Needed: the bone of a robot's forearm, between the twist drive and the wrist. Datum: elbow axis, z up along the arm.

- Twist drive: output face at z −110.5, pilot 14 dia and 2.5 high, four M3 on a 22 circle, the first at 45°. A 1.5 mm cable leaves its centre.
- Wrist: a cross 15.8 wide turns on a 4 mm pin along x at z −258.
- Two push actuators, front and back: rods at x 6, y ±25; flat bases 16 wide at y ±4, from z −118 to −196. Each takes a 3 mm dowel in a round hole at x 6, z −142, and another in a slot along z at x 6, z −188, both 4.5 deep, and has M3 screws at x 6 + 4.5, z −124; 6 − 4.5, z −131; 6 + 7.5, z −201. The one at −y is turned half round.
- Shell: M3 at z −150 and −200, from the −x side, bearing at x −14.
- Each actuator pushes or pulls 400 N at peak. The hand can be pulled along y with 156 N at z −366.
- Inside a shell about 60 across. 120 a year.

The actuators' bases lie 8 apart, so the frame becomes an 8 mm web between them, with a round flange at the top and a fork at the bottom. It is milled from solid 7075-T6.

The pull on the hand bends the web most: 156 N × 0.242 m = 38 N m near z −124. There the cable's window and two screw holes leave about 18 of the 31 width: 38,000 / (18 × 8² / 6) = 198 MPa, less than half the alloy's yield.

The flange is 36 across and 4 thick. Its screw heads just clear the web. The cable comes down the middle and leaves through the window, 7 wide.

M3 threads go right through the web in mirrored pairs, because the actuator at −y sits turned round. Two 3 × 16 dowels are pressed through the web and stand 4 out of each face. The upper one takes the thrust and the lower one stops the actuators from turning, so the screws only clamp. At the wrist a 16 mm gap leaves two tines of 5 × 8, and the pin is pressed into both.

The part in FreeCAD (millimetres):

```python
"""Forearm frame."""

import math
import FreeCAD as App
import Part
from FreeCAD import Vector

FOREARM = 258
FAR = 600  # clear of any piece
PITCH = {1.6: 0.35, 2: 0.4, 2.5: 0.45, 3: 0.5, 4: 0.7, 5: 0.8, 6: 1, 8: 1.25}
CLEAR = {1.6: 1.9, 2: 2.4, 2.5: 2.9, 3: 3.4, 4: 4.5, 5: 5.5, 6: 6.6, 8: 9}
PIN_FIT = 0.02  # a dowel is so tight in one piece and so free in the other
LEAD_IN = 0.4
X, Y, Z = Vector(1, 0, 0), Vector(0, 1, 0), Vector(0, 0, 1)
AXES = {"x": X, "y": Y, "z": Z}


def spot(axis, centre, at):
    """A point from (y, z) for x, (x, z) for y, (x, y) for z."""
    u, v = centre
    return {"x": Vector(at, u, v), "y": Vector(u, at, v), "z": Vector(u, v, at)}[axis]


def circle_of(pcd, count, start=0):
    angles = [math.radians(start + 360 * k / count) for k in range(count)]
    return [(pcd / 2 * math.cos(a), pcd / 2 * math.sin(a)) for a in angles]


def box(u0, u1, v0, v1, r=0):
    return [(u0, v0, r), (u1, v0, r), (u1, v1, r), (u0, v1, r)]


def flipped(points):
    return [(-p[0], *p[1:]) for p in points]


def outline(points, y):
    """A closed wire through corners (x, z) or (x, z, radius)."""
    corners, runs = [Vector(p[0], y, p[1]) for p in points], []
    for k, (p, here) in enumerate(zip(points, corners)):
        r = p[2] if len(p) > 2 else 0
        if not r:
            runs.append((here,))
            continue
        back = (corners[k - 1] - here).normalize()
        on = (corners[(k + 1) % len(corners)] - here).normalize()
        half = back.getAngle(on) / 2
        reach = r / math.tan(half)
        middle = here + (back + on).normalize() * (r / math.sin(half) - r)
        runs.append((here + back * reach, middle, here + on * reach))
    edges = []
    for a, b in zip(runs, runs[1:] + runs[:1]):
        if len(a) == 3:
            edges.append(Part.Arc(*a).toShape())
        edges.append(Part.LineSegment(a[-1], b[0]).toShape())
    return Part.Wire(edges)


def slab(points, start, end):
    """An outline extruded along y."""
    return Part.Face(outline(points, start)).extrude(Y * (end - start))


def disc(axis, centres, d, start, end):
    """Round bosses or holes along an axis."""
    return [Part.makeCylinder(d / 2, end - start, spot(axis, c, start), AXES[axis]) for c in centres]


def tapped(axis, centres, d, face, depth):
    """Blind threads; the tap drill runs three pitches deeper."""
    return (disc(axis, centres, d, face, face + depth)
            + disc(axis, centres, round(d - PITCH[d], 1), face, face + depth + 3 * PITCH[d]))


def paired(points):
    return points + flipped([p for p in points if p[0]])


PROUD = 1  # the output face stands so far before the nose
CROSS_WIDE = 8  # crossed roller bearings: 8 wide, 16 larger outside than their bore
WEB = 3
CAP_FLANGE = 2.5
CUP_LONG = 12.5
CUP_PLAY = 1

TWIST_LIP, TWIST_FLOOR, TWIST_PILOT = 2.5, 2.5, 14
TWIST_OUT_PCD, TWIST_OUT_SCREW, TWIST_OUT_COUNT = 22, 3, 4
TWIST_STACK, TWIST_WINDING, TWIST_LEAD = 8, 4, 8
TWIST_SEAT = -TWIST_LIP - CROSS_WIDE  # back of the output bearing
TWIST_RING_END = TWIST_SEAT - TWIST_FLOOR - CUP_LONG  # back of the fixed gear
TWIST_TOP = TWIST_RING_END - CUP_PLAY  # the motor housing's face round the shaft
TWIST_STACK_END = TWIST_TOP - WEB - TWIST_LEAD - TWIST_STACK
TWIST_HOUSING_END = TWIST_STACK_END - TWIST_WINDING - 1.5
TWIST_OUT_HOLES = circle_of(TWIST_OUT_PCD, TWIST_OUT_COUNT, 180 / TWIST_OUT_COUNT)
TWIST_MOUNT = -56
TWIST_FACE = TWIST_MOUNT + TWIST_HOUSING_END - CAP_FLANGE - PROUD
WEB_HALF, WEB_X, FOREARM_FLANGE = 4, (-14, 17), 4
PUSH_X = 6
PUSH_SCREWS = [(4.5, -124), (-4.5, -131)]
PUSH_DOWELS = [(0, -142), (0, -188)]
PUSH_LUG_SCREW = (7.5, -201)
WRIST_PIN = 4
WRIST_FORK = 8
FOREARM_SHELL_SCREWS = [(0, -150), (0, -200)]

under = TWIST_FACE - FOREARM_FLANGE

# web and flange, turned together to the flange's diameter
web = slab([(-18, under), (18, under), (WEB_X[1], under - 11, 20), (WEB_X[1], -214, 20), (13, -227, 20),
            (13, -FOREARM - 4.5), (-13, -FOREARM - 4.5), (-13, -225, 20),
            (WEB_X[0], -210, 20), (WEB_X[0], under - 11, 20)], -WEB_HALF, WEB_HALF)
flange = Part.makeBox(40, 40, FOREARM_FLANGE, Vector(-20, -20, under))
frame = web.fuse(flange).removeSplitter()
frame = frame.common(Part.makeCylinder(18, TWIST_FACE + FAR, Vector(0, 0, -FAR)))

cuts = [
    slab(box(-WRIST_FORK, WRIST_FORK, -FAR, 22 - FOREARM, 4), -FAR, FAR),
    slab(box(-9, -2, -136, under, 3), -WEB_HALF, WEB_HALF),
]
cuts += disc("z", [(0, 0)], TWIST_PILOT, under - 4, TWIST_FACE)
# a chamfer at the mouth of the pilot bore
cuts.append(Part.makeCone(TWIST_PILOT / 2 + LEAD_IN, TWIST_PILOT / 2, LEAD_IN, Vector(0, 0, TWIST_FACE), -Z))
cuts += disc("z", TWIST_OUT_HOLES, CLEAR[TWIST_OUT_SCREW], under, TWIST_FACE)
cuts += disc("y", [(PUSH_X + x, z) for x, z in paired([*PUSH_SCREWS, PUSH_LUG_SCREW])], 3, -WEB_HALF, WEB_HALF)
cuts += disc("y", [(PUSH_X + x, z) for x, z in PUSH_DOWELS], 3 - PIN_FIT, -WEB_HALF, WEB_HALF)
cuts += tapped("x", FOREARM_SHELL_SCREWS, 3, WEB_X[0], 7)
cuts += disc("x", [(0, -FOREARM)], WRIST_PIN - PIN_FIT, -FAR, FAR)
for tool in cuts:
    frame = frame.cut(tool)

result = frame
Part.show(result)
```
